- Encloses a floor robot's left drive wheel, carries its swing arm, and keeps hair out of the body.
- Datum: robot's centre at floor level; x left, y rearward, z up.
- Chassis seat: z 24.8, on the well's rim, 2 mm wide; its outside x 102.4–150.4, y −58 to 53.5. Screws, 2.9: (110, −62.5), (112, 58), (154.8, 20).
- Wheel, raised: radius 34, axis y 12, z 34, x 106–124.
- Arm pivot: 3 × 50 pin along x at y −49, z 28. The arm's case, x 125–147.3 with its screw heads and up to z 60, drops 25.5°; its pivot tube fills x 104.8–148.
- Arm's stop pad, raised: z 51, y 12, x 128–144. It carries up to 17 N.
- Motor: 24.4 diameter, at y −38, z 46, projecting inward past the well.
- Spring: 6 diameter, at x 130.7, z 67, from the arm's horn at y −53 to y 28; pull 13 N. The dropped horn's rear face is at y −33.9.
- Drop microswitch: two 2 mm holes at x 141.3 ± 3.25, y −28.2.
- Deck overhead: z 71.2. Its peg at (141.3, −30.2), down to z 68.3, keeps the switch on its pins.
- 100,000 yearly.

Wheel and spring compete for height under the deck, so the roof has two levels. Over the tyre it rises to z 71, with 1 mm inside above the raised wheel. Beside it the roof lies at 62.3, and the spring runs on top, where it can be hooked on last, before the deck goes on.

ABS with 2 mm walls suits this box. A rib under the roof meets the arm's pad and takes the wheel's load. The horn passes through a roof slot whose rear end, at y −33.9, is the lower stop; the housing thus limits both ends of travel.

The pivot pin is pressed into 2.97 mm holes in both side walls. An arch in the inner wall lets the motor swing. The spring's hook stands over a small window, through which the mould reaches its underside without a slide. Two pins on the roof take the switch.

Left open, the roof slot and the arch would let hair into the body: under the raised motor the arch's gap is about 30 mm wide and 9 mm high.

A wall about 1.3 mm thick therefore stands on the lower roof, round slot, spring and switch. It ends at z 70.8, which leaves a slit of 0.4 mm under the deck. Hair that comes up through the slot stays in this room; it can still gather round the switch, and is picked out with the deck off. A rubber fringe in the slot would do worse: caught at the lower stop, it would keep the horn from pressing the switch's lever home. The switch's leads leave through a notch 4.2 mm wide, which a drop of hot-melt glue shuts over them. The wall's outer front corner is drawn sharp and overhangs the housing's rounded edge by 0.3 mm, which would catch in the mould; it needs a radius of 1.5 mm before the mould is cut.

The arch can't be smaller, since the motor goes in through it from below and swings in it. A curtain of 0.5 mm EPDM, about 40 × 39 mm, covers it on the body's side. Its 13 mm hole at y −34.5, z 43 lies behind the motor throughout the swing, and twelve slits run from the hole toward the arch's edge. The curtain is pushed over the motor once the arm is in, so that its fringe points into the body, away from the wheel. It is glued to the wall 2 mm wide round the arch, but only 1 mm beside the pivot pin. Its foot hangs outside the well's rim to z 22, and is uncut up to z 26.5, as the dropped motor reaches down to 27.3.

The part in CadQuery (millimetres):

```python
"""Left housing."""

import cadquery as cq
from math import acos, atan2, cos, degrees, dist, radians, sin, tan


def polar(radius, angle, centre=(0, 0)):
    return centre[0] + radius * cos(radians(angle)), centre[1] + radius * sin(radians(angle))


def bearing_of(a, b):
    """The direction from a to b, in degrees."""
    return degrees(atan2(b[1] - a[1], b[0] - a[0]))


DRAFT = 0.75
SHUT_OFF = 3  # lean of the edges along which the halves of a mould slide shut
WALL = 3.0  # the screw feet
THIN = 2.0  # the housing's walls and roof
SCREW_CLEAR = 3.2  # thread-forming, ST2.9
GRIP = 0.03
LEDGE_Z = 24.8
SWITCH_PITCH = 6.5
SWITCH_PRESSED = 5.7
AXLE_Y, TYRE_R, TYRE_WIDE, TRACK = 12, 34, 18, 230
ARM_X = TRACK / 2 + TYRE_WIDE / 2 + 1  # the gear case's back
ARM_AT, ARM_DEPTH = (-50, 12), 19.3
PIVOT = (-61, -6)
PIVOT_D = 3
DROP = 25.5
PIVOT_AT = AXLE_Y + PIVOT[0], TYRE_R + PIVOT[1]
ARM_PAD = 17  # above the axle
HOOK = (-65, 33)
HORN = 3.8
HOUSING, HOUSING_STEP = (102.4, 150.4, -58, 53.5), 127.6
HOUSING_TOP = 71
HOUSING_ROOF = 62.3
ROOM, ROOM_WALL, ROOM_TOP = (127, 148.3, -55.9, 37), 1.4, 70.8  # round slot, spring and switch, up to just under the deck
LEADS, LEADS_Z = (-19.2, -15), 64.4  # the notch for the switch's leads, and its floor
HOUSING_SCREWS = [(110, -62.5), (112, 58), (154.8, 20)]
SPRING_X = 130.7
SPRING_D = 6
SPRING_END = 28
SPRING_Z, SPRING_POST = TYRE_R + HOOK[1], 3.8
HOOK_DROPPED = polar(dist(PIVOT, HOOK), bearing_of(PIVOT, HOOK) - DROP, PIVOT_AT)
HORN_STOP = HOOK_DROPPED[0] + HORN / 2
DROP_SWITCH = (141.3, HORN_STOP + SWITCH_PRESSED)


def lean(height, draft=DRAFT):
    return abs(height) * tan(radians(draft))


def hull(plane, rings):
    """The outline of a band stretched round circles (x, y, radius), drawn on a workplane."""
    touched = [max(rings, key=lambda c: c[0] * cos(radians(a)) + c[1] * sin(radians(a)) + c[2]) for a in range(360)]
    met = [ring for ring, before in zip(touched, touched[-1:] + touched[:-1]) if ring != before]
    spans = list(zip(met, met[1:] + met[:1]))
    ways = [bearing_of(a, b) - degrees(acos((a[2] - b[2]) / dist(a[:2], b[:2]))) for a, b in spans]
    band = plane.moveTo(*polar(met[0][2], ways[0], met[0]))
    for (a, b), way, then in zip(spans, ways, ways[1:] + ways[:1]):
        turn = (then - way) % 360
        band = band.lineTo(*polar(b[2], way, b)).threePointArc(polar(b[2], way + turn / 2, b), polar(b[2], way + turn, b))
    return band.close()


def block(x0, x1, y0, y1, z0, z1, draft=DRAFT):
    """A block from z0 to z1; it narrows toward z1 by the draft."""
    solid = cq.Workplane("XY").rect(x1 - x0, y1 - y0).extrude(abs(z1 - z0), taper=draft)
    if z1 < z0:
        solid = solid.mirror("XY")
    return solid.translate(((x0 + x1) / 2, (y0 + y1) / 2, z0))


def fin(profile, x, thick, root, tip, draft=0.6):
    """An upright plate along y with this profile of (y, z); it thins from its root's height to its tip's."""
    plate = cq.Workplane("YZ", origin=(x - thick, 0, 0)).polyline(profile).close().extrude(2 * thick)
    return plate.intersect(block(x - thick / 2, x + thick / 2, -200, 200, root, tip, draft))


def hood_of(inset):
    """The two lumps of the housing's stepped box, high over the tyre and low over the arm; inset 0 is its outside."""
    x0, x1, y0, y1 = HOUSING
    foot = LEDGE_Z - bool(inset)
    lumps = []
    for xa, xb, top, rear in ((x0, HOUSING_STEP, HOUSING_TOP, 30), (x0 + 10, x1, HOUSING_ROOF, 19.5)):
        slope, top = lean(top - LEDGE_Z, 0.6), top - inset
        side = (
            cq.Workplane("YZ", origin=(x0 - 1, 0, 0))
            .polyline([(y0 + inset, foot), (y1 - inset, foot), (y1 - inset - slope, top), (y0 + inset + slope, top)])
            .close()
            .extrude(x1 - x0 + 2)
        )
        side = side.edges("|X").edges(">Z").edges(">Y").fillet(rear - inset)
        side = side.edges("|X").edges(">Z").edges("<Y").fillet(4 - inset)
        front = (
            cq.Workplane("XZ", origin=(0, y1 + 1, 0))
            .polyline([(xa + inset, foot), (xb - inset, foot), (xb - inset - slope, top + 1), (xa + inset + slope, top + 1)])
            .close()
            .extrude(y1 - y0 + 2)
        )
        lumps.append(side.intersect(front).faces("<X or >X").edges("not <Z").fillet(THIN - inset / 2))
    return lumps


def spring_room():
    """A wall on the lower roof that keeps what comes up through the slot out of the body."""
    foot = HOUSING_ROOF - THIN - 1
    x0, x1, y0, y1 = ROOM
    wall = block(x0 - ROOM_WALL, x1 + ROOM_WALL, y0 - ROOM_WALL, y1 + ROOM_WALL, foot, ROOM_TOP)
    wall = wall.cut(block(*ROOM, ROOM_TOP, foot))
    return wall.cut(block(x1 - 1, x1 + ROOM_WALL + 1, *LEADS, ROOM_TOP, LEADS_Z))


def horn_slot():
    """The slot of horn and spring in the housing's roof; its rear end is the arm's lower stop."""
    near, far, front = SPRING_X - SPRING_D / 2 - 0.1, ARM_X + ARM_DEPTH + 0.8, HOUSING[2] + 2.5
    return (
        cq.Workplane("XY", origin=(0, 0, HOUSING_ROOF - THIN - 1))
        .polyline([(near, front), (far, front), (far, HORN_STOP), (near + 6.4, HORN_STOP), (near + 6.4, -15), (near, -15)])
        .close()
        .extrude(THIN + 2)
    )


def under_hook(top):
    """The window that lets the mould out from under the spring's hook."""
    foot, front, back = HOUSING_ROOF - THIN - 1, SPRING_END + 4, SPRING_END + 5.3
    profile = [(front, foot), (back + lean(SPRING_Z + 1 - foot, SHUT_OFF), foot), (back + lean(SPRING_Z + 1 - top, SHUT_OFF), top), (front, top)]
    return fin(profile, SPRING_X, SPRING_POST, foot, top, SHUT_OFF)


def switch_pin(z):
    """A pin that a microswitch is pushed on; a peg under the deck keeps it there."""
    return (
        cq.Workplane("XZ")
        .polyline([(0, z - 0.5), (1 + GRIP / 2, z - 0.5), (1 + GRIP / 2, z + 4.7), (0.7, z + 5), (0, z + 5)])
        .close()
        .revolve(360, (0, 0, 0), (0, 1, 0))
    )


x0, x1, y0, y1 = HOUSING
high, low = hood_of(0)
housing = high.union(low)

# in the step of its roof
step, above = (HOUSING_STEP - lean(HOUSING_TOP - LEDGE_Z, 0.6) * (z - LEDGE_Z) / (HOUSING_TOP + 1 - LEDGE_Z) for z in (HOUSING_ROOF, HOUSING_ROOF + 2))
cove_front, cove_rear = y0 + 5, y1 - 20
cove = (
    cq.Workplane("XZ", origin=(0, cove_rear, 0))
    .polyline([(step, HOUSING_ROOF), (above, HOUSING_ROOF + 2), (step - 1, HOUSING_ROOF + 2), (step - 1, HOUSING_ROOF - 1), (step + 2, HOUSING_ROOF - 1), (step + 2, HOUSING_ROOF)])
    .close()
    .extrude(cove_rear - cove_front)
    .edges(cq.selectors.NearestToPointSelector((step, (cove_front + cove_rear) / 2, HOUSING_ROOF)))
    .fillet(THIN / 2)
)
housing = housing.union(cove)

housing = housing.union(spring_room())  # before the housing is hollowed, which trims the wall's foot
ledge = cq.Workplane("XY", origin=(0, 0, LEDGE_Z))
for (x, y), (to_x, to_y) in zip(HOUSING_SCREWS, ((0, 5), (0, -5), (-5, 0))):
    foot = hull(cq.Workplane("XY", origin=(0, 0, LEDGE_Z)), [(x, y, 3.5), (x + to_x, y + to_y, 4.5)]).extrude(WALL)
    housing = housing.union(foot)
for room in hood_of(THIN):
    housing = housing.cut(room)
housing = housing.cut(ledge.pushPoints(HOUSING_SCREWS).circle(SCREW_CLEAR / 2).extrude(WALL))

# The upper stop, on which the robot's weight rests
housing = housing.union(block(ARM_X + 3, ARM_X + ARM_DEPTH, AXLE_Y - 1, AXLE_Y + 1, HOUSING_ROOF - 1, TYRE_R + ARM_PAD))
housing = housing.cut(horn_slot())

# The spring's hook, over a window that lets the mould out
hook = [(SPRING_END + 0.1, HOUSING_ROOF - 1), (SPRING_END + 4, HOUSING_ROOF - 1), (SPRING_END + 4, SPRING_Z + 1), (SPRING_END + 5.2, SPRING_Z + 1), (SPRING_END + 5.2, SPRING_Z + 3), (SPRING_END + 0.2, SPRING_Z + 3)]
housing = housing.union(fin(hook, SPRING_X, SPRING_POST, HOUSING_ROOF - THIN - 1, SPRING_Z + 3, SHUT_OFF))
housing = housing.cut(under_hook(HOUSING_ROOF + 1))

for x in (-SWITCH_PITCH / 2, SWITCH_PITCH / 2):
    housing = housing.union(switch_pin(HOUSING_ROOF).translate((DROP_SWITCH[0] + x, DROP_SWITCH[1], 0)))

# the motor swings in it; a slit rubber curtain, glued on the body's side, covers it
MOTOR_UP = AXLE_Y + ARM_AT[0], TYRE_R + ARM_AT[1]
arch = hull(
    cq.Workplane("YZ", origin=(x0 - 1, 0, 0)),
    [(*MOTOR_UP, 13.2), (MOTOR_UP[0] + 8, MOTOR_UP[1] - 6, 13.2), (MOTOR_UP[0] + 9.5, LEDGE_Z - 6, 14)],
).extrude(THIN + 2)
housing = housing.cut(arch)

pivot = cq.Workplane("YZ", origin=(x0 - 1, 0, 0)).pushPoints([PIVOT_AT]).circle((PIVOT_D - GRIP) / 2).extrude(x1 - x0 + 2)
housing = housing.cut(pivot)

result = housing
```
